Design the plate that carries the upper shaft bearings of a steered wheel unit and hangs its two motors, 0.5 kg each. Datum: steering axis, underside of the plate.

- Column bearing, 24 x 5 mm, at (0, 0); its 8 mm nose carries a magnet up to 5.35 mm.
- Flanged bearings, 17 x 5 mm, at (-5.5, 63.3) and (-30.6, 94.9).
- Motor shaft bearings, 19 x 6 mm, at (29.3, 86.5) and (-10.8, 131.8); their outer rings must slide.
- Posts at (-35.8, 40.4), (53, 49.2), (54.6, -35.4), and three motor spacers 25.4 mm from each motor axis, 90° apart, the middle ones at 49.5° and 35.5° to X. All have 6.82 mm spigots, 2.2 mm long, and #10-32 screws from above.
- An encoder sits on top, 1 mm above the magnet, under a guard. Its two #3-48 screws are at (4.7, -4.7) and (-4.7, 4.7), the guard's three #8-32 screws at (-11, 14.4), (-11, -11) and (14.4, -11).

Gears push the bearing at (-5.5, 63.3) sideways with 320 N. Weight matters. 1,500 a year.

Shaft centres matter most, so the bearing seats are milled from below in one set-up. The second set-up removes the grip and finishes the upper face. The material is 7075-T6, 6.35 mm thick, which puts the encoder's seat 1 mm above the magnet.

The flanged bearings sit in blind seats 4.5 mm deep, leaving a 1.85 mm roof. The column's bearing sits in a 3.2 mm seat with an 8.8 mm hole for the nose. The motor bearings get through bores of 19.015 mm, so their outer rings slide.

Spigot holes are 6.8 mm, a 0.02 mm press. Counterbores 4 mm deep sink most of each screw head and leave 2.35 mm for the 2.2 mm spigots.

Windows remove what carries nothing. A 4.8 mm rim and 3.8 mm spokes join the hubs, and several spokes meet at the hub where the 320 N acts. Window corners have a 2.6 mm radius for the cutter. Further holes take the encoder, guard, covers and other motor patterns.

The model, in CadQuery:

```python
"""Top plate."""

import cadquery as cq
from math import acos, atan, atan2, cos, degrees, hypot, radians, sin

INCH = 25.4


def polar(radius, angle, centre=(0, 0)):
    return (centre[0] + radius * cos(radians(angle)), centre[1] + radius * sin(radians(angle)))


NO_3_D = 2.51  # #3-48
NO_8_D = 4.17  # #8-32
NO_10_D, NO_10_CLEAR = 4.83, 5.1  # #10-32
B6802_D = 24  # BEARING 6802
B698_D = 19  # BEARING 698
F689_D = 17  # flanged ball bearing F689ZZ 9 x 17 x 5
LEAD = 0.4  # lead-in chamfer of bores, seats and shaft ends
BEARING_PRESS = 0.012  # interference of an outer ring in its seat, N7
JOURNAL_PLAY = 0.015  # play of a bearing ring that slides by hand


def housing(bearing_d):
    return round(bearing_d - BEARING_PRESS, 3)


DIAMETRAL = INCH / 20
PINION_TEETH = 16
LARGE_TEETH = 50
BELT_CENTRES = 99.7  # steering axis to the shaft at (-30.6, 94.9): a toothed belt joins them, and this stretches it by 0.13%, about 60 N in each span
IDLER_ANGLE, DRIVE_ANGLE, BELT_ANGLE, STEER_ANGLE = 95, 33.7, 107.9, 61.8  # the steering motor hangs just clear of the frame tube
PINION_CENTRES = DIAMETRAL * (PINION_TEETH + LARGE_TEETH) / 2
AXIS = (0, 0)
IDLER = polar(DIAMETRAL * LARGE_TEETH, IDLER_ANGLE)
DRIVE_MOTOR = polar(PINION_CENTRES, DRIVE_ANGLE, IDLER)
STEER_SHAFT = polar(BELT_CENTRES, BELT_ANGLE)
STEER_MOTOR = polar(PINION_CENTRES, STEER_ANGLE, STEER_SHAFT)
RAIL_W = INCH
EDGE = 2.625 * INCH  # steering axis to the outer edges of the frame's tubes, RAIL_W wide; the plate ends in line with their inner sides
INSIDE = EDGE - RAIL_W
FAR_SIDE = 4 * INCH - INSIDE
POSTS = [(-35.8, 40.4), (53, 49.2), (54.6, -35.4)]
MOUTH = 0.9  # a tapped hole's mouth is this much wider than its thread
TOP_T = 0.25 * INCH
SPIGOT_D = 6.8
MOTOR_BOLT_R = INCH
STEER_MOUNT, DRIVE_MOUNT = 35.5, 49.5  # direction of each motor's middle screw
MOUNTS = [(STEER_MOTOR, STEER_MOUNT), (DRIVE_MOTOR, DRIVE_MOUNT)]
MOTOR_BOLTS = [polar(MOTOR_BOLT_R, a + turn, c) for c, a in MOUNTS for turn in (-90, 0, 90)]
SPARE_BOLTS = [polar(MOTOR_BOLT_R, a + turn, c) for c, a in MOUNTS for turn in (-30, 30)]  # for motors with six holes
PINION_SEAT_D = B698_D + JOURNAL_PLAY  # the end screw clamps the inner ring to the rotor, and the outer ring floats in the top plate
RIM_W, SPOKE_W, WINDOW_R, TOP_CORNER_R = 4.8, 3.8, 2.6, 5.5
MOTOR_HUB_R, SHAFT_HUB_R, CENTRE_HUB_R = 12.7, 10.3, 15
POST_BOSS_R, BOLT_BOSS_R, TAP_BOSS_R = 6.3, 5.4, 4.7
COUNTERBORE_D, COUNTERBORE_DEPTH, SPARE_SINK_D = 8.3, 4, 8.2
COVER_TAPS = [(-36, 131.3), (54.6, 82.5), (55.3, -25.2), (-25.2, -25.2)]
HEX_ENCODER_TAPS = [polar(INCH, a) for a in (52, 232)]  # 2 in centres, for a hex-bore encoder
NOSE_HOLE_D = 8.8
COLUMN_SEAT_DEPTH = 3.2
SEAT_RELIEF = 0.4
SHAFT_SEAT_DEPTH, LIP_6802 = 4.5, 21
ENCODER_ANGLE = 45
ENCODER_BOLT_Y = 6.6
ENCODER_TAPS = [polar(ENCODER_BOLT_Y, ENCODER_ANGLE + a) for a in (-90, 90)]
GUARD_NEAR = -11
GUARD_LEG_D = 8
GUARD_BOLTS = [(GUARD_NEAR, GUARD_NEAR + INCH), (GUARD_NEAR, GUARD_NEAR), (GUARD_NEAR + INCH, GUARD_NEAR)]


def bar(a, b, width):
    """A round-ended strip between two centres."""
    dx, dy = b[0] - a[0], b[1] - a[1]
    middle = ((a[0] + b[0]) / 2, (a[1] + b[1]) / 2, 0)
    return cq.Workplane("XY", origin=middle).slot2D(hypot(dx, dy) + width, width, degrees(atan2(dy, dx))).extrude(TOP_T)


def windows(frame, discs, bars, corner):
    """The openings that discs (centre, radius) and bars (from, to, width) leave in a frame, with round corners. The frame comes already smaller by the corner radius."""
    room = frame.extrude(TOP_T)
    for centre, radius in discs:
        room = room.cut(cq.Workplane("XY").moveTo(*centre).circle(radius + corner).extrude(TOP_T))
    for a, b, width in bars:
        room = room.cut(bar(a, b, width + 2 * corner))
    rims = [face.outerWire().offset2D(corner)[0] for face in room.faces(">Z").vals() if face.Area() > 0.5]
    return cq.Workplane("XY").newObject(rims).toPending().extrude(-TOP_T)


def seat(d, depth, z, way=1):
    """A flat-bottomed bore with its lead-in, in a face at z that looks up (1) or down (-1)."""
    return (
        cq.Workplane("XZ")
        .polyline([(0, z), (d / 2 + LEAD, z), (d / 2, z - way * LEAD), (d / 2, z - way * depth), (0, z - way * depth)])
        .close()
        .revolve(360, (0, 0, 0), (0, 1, 0))
    )


def top_outline(inset=0):
    """A round end about each motor, joined by their tangent, and a corner opposite the round one about the steering axis."""
    steer_r, drive_r = STEER_MOTOR[0] + INSIDE - inset, FAR_SIDE - DRIVE_MOTOR[0] - inset
    span_x, span_y = DRIVE_MOTOR[0] - STEER_MOTOR[0], DRIVE_MOTOR[1] - STEER_MOTOR[1]
    slant = degrees(atan(span_y / span_x) + acos((steer_r - drive_r) / hypot(span_x, span_y)))
    near, far = INSIDE - inset, FAR_SIDE - inset
    return (
        cq.Workplane("XY")
        .moveTo(-near, 0)
        .threePointArc(polar(near, 225), (0, -near))
        .lineTo(far, -near)
        .lineTo(far, DRIVE_MOTOR[1])
        .threePointArc(polar(drive_r, slant / 2, DRIVE_MOTOR), polar(drive_r, slant, DRIVE_MOTOR))
        .lineTo(*polar(steer_r, slant, STEER_MOTOR))
        .threePointArc(polar(steer_r, (slant + 180) / 2, STEER_MOTOR), (-near, STEER_MOTOR[1]))
        .close()
    )


def top_windows():
    hubs = [(AXIS, CENTRE_HUB_R), (IDLER, SHAFT_HUB_R), (STEER_MOTOR, MOTOR_HUB_R), (DRIVE_MOTOR, MOTOR_HUB_R)]
    bosses = [(p, POST_BOSS_R) for p in POSTS] + [(p, BOLT_BOSS_R) for p in MOTOR_BOLTS + SPARE_BOLTS] + [(p, TAP_BOSS_R) for p in COVER_TAPS + HEX_ENCODER_TAPS]
    spokes = [(IDLER, p) for p in (AXIS, *POSTS[:2], DRIVE_MOTOR, STEER_SHAFT)] + [(AXIS, p) for p in (*POSTS, polar(INSIDE, 225))] + [(STEER_SHAFT, STEER_MOTOR)]
    spokes += [(STEER_MOTOR, p) for p in MOTOR_BOLTS[:3]] + [(DRIVE_MOTOR, p) for p in MOTOR_BOLTS[3:]]
    pad = (STEER_SHAFT, (-EDGE, STEER_SHAFT[1]), 2 * SHAFT_HUB_R)
    return windows(top_outline(RIM_W + WINDOW_R), hubs + bosses + [(p, GUARD_LEG_D / 2) for p in GUARD_BOLTS], [(a, b, SPOKE_W) for a, b in spokes] + [pad], WINDOW_R)


plate = top_outline().extrude(TOP_T).edges("|Z").edges(">X").edges("<Y").fillet(TOP_CORNER_R)
plate = plate.cut(top_windows())
for x, y in (STEER_MOTOR, DRIVE_MOTOR):
    plate = plate.cut(seat(PINION_SEAT_D, TOP_T, TOP_T).translate((x, y, 0)))
for x, y in (IDLER, STEER_SHAFT):  # blind seats
    plate = plate.cut(seat(housing(F689_D), SHAFT_SEAT_DEPTH, 0, -1).translate((x, y, 0)))
plate = plate.cut(seat(housing(B6802_D), COLUMN_SEAT_DEPTH, 0, -1))
plate = plate.cut(cq.Workplane("XY").circle(LIP_6802 / 2).extrude(COLUMN_SEAT_DEPTH + SEAT_RELIEF))
plate = (
    plate.faces(">Z")
    .workplane(origin=(0, 0, TOP_T))
    .pushPoints([AXIS])
    .hole(NOSE_HOLE_D)
    .pushPoints(POSTS + MOTOR_BOLTS)
    .cboreHole(SPIGOT_D, COUNTERBORE_D, COUNTERBORE_DEPTH)
    .pushPoints(SPARE_BOLTS)
    .cskHole(NO_10_CLEAR, SPARE_SINK_D, 90)
    .pushPoints(COVER_TAPS + HEX_ENCODER_TAPS)
    .cskHole(NO_10_D, NO_10_D + MOUTH, 90)
    .pushPoints(GUARD_BOLTS)
    .hole(NO_8_D)
    .pushPoints(ENCODER_TAPS)
    .hole(NO_3_D)
)

result = plate
```
